The hose pipe of a pool cleaner must turn freely while suction pulls it against the head. Your part lies between the two and has to seal as well as slide.

Take the head's end face as zero. It supports you from 21.7 mm radius outward; inside that is a pocket with four locking tabs, reaching 16.5 mm radius and 0.2 mm below zero, which must stay covered. A socket of 24.8 mm radius surrounds you. The pipe's ASA flange, 44 mm across with a 29 mm bore, has its flat underside at +4 mm. A fixed 24.4 mm pipe passes through the middle, and water must flow freely around it. Suction reaches 0.5 bar. The drag may not exceed 0.066 N·m, or the cleaner will follow the hose instead of righting itself. Chlorinated water is the only lubricant. 50,000 a year.

Drag grows with the sealed area and again with the radius, so the seal belongs as close to the bore as the flange allows. I put a raised land at 15.6 mm mean radius, 1 mm high and 1 mm wide at its top. At 0.5 bar it carries 0.05 × π × 15.6² = 38 N. With a friction of 0.1, that drags with 0.1 × 38 × 0.0156 = 0.06 N·m, just inside the limit. The limit is reached at a friction of 0.11, which wet HDPE on ASA can exceed, so the drag must be measured on moulded parts at 0.5 bar before the design is released. The pressure on the land is about 0.4 MPa.

HDPE slides well on ASA when wet and bears chlorine. The body of the washer is 3 mm thick and 49 mm across, so it rests on the head's face and bridges the pocket over the tabs. Its 29 mm bore matches the flange's and leaves 2.3 mm round the fixed pipe.

Two mould plates form it. The gate is on the rim, clear of the sliding land.

The part in CadQuery (millimetres):

```python
"""Thrust washer. Suction draws the outer pipe onto its land, which seals the swivel. It covers the tabs, and so keeps them in their recesses."""

import cadquery as cq

WASHER_T = 3
WASHER_LAND = 1
WASHER_R = 24.5
LAND_R = 15.6  # close to the bore: at 0.5 bar and a friction of 0.1 the swivel drags with 0.06 N m, less than float and weight right the cleaner with
PIPE_R = 16
PIPE_WALL = 1.5

bore, top = PIPE_R - PIPE_WALL, WASHER_T + WASHER_LAND
washer = (
    cq.Workplane("XZ")
    .polyline([
        (bore + 0.3, 0),
        (WASHER_R, 0),
        (WASHER_R - 0.05, WASHER_T - 0.5),
        (WASHER_R - 0.5, WASHER_T),
        (LAND_R + 1.5, WASHER_T),
        (LAND_R + 0.5, top),
        (LAND_R - 0.5, top),
        (bore, WASHER_T),
        (bore, 0.3),
    ])
    .close()
    .revolve(360, (0, 0, 0), (0, 1, 0))
)

result = washer
```
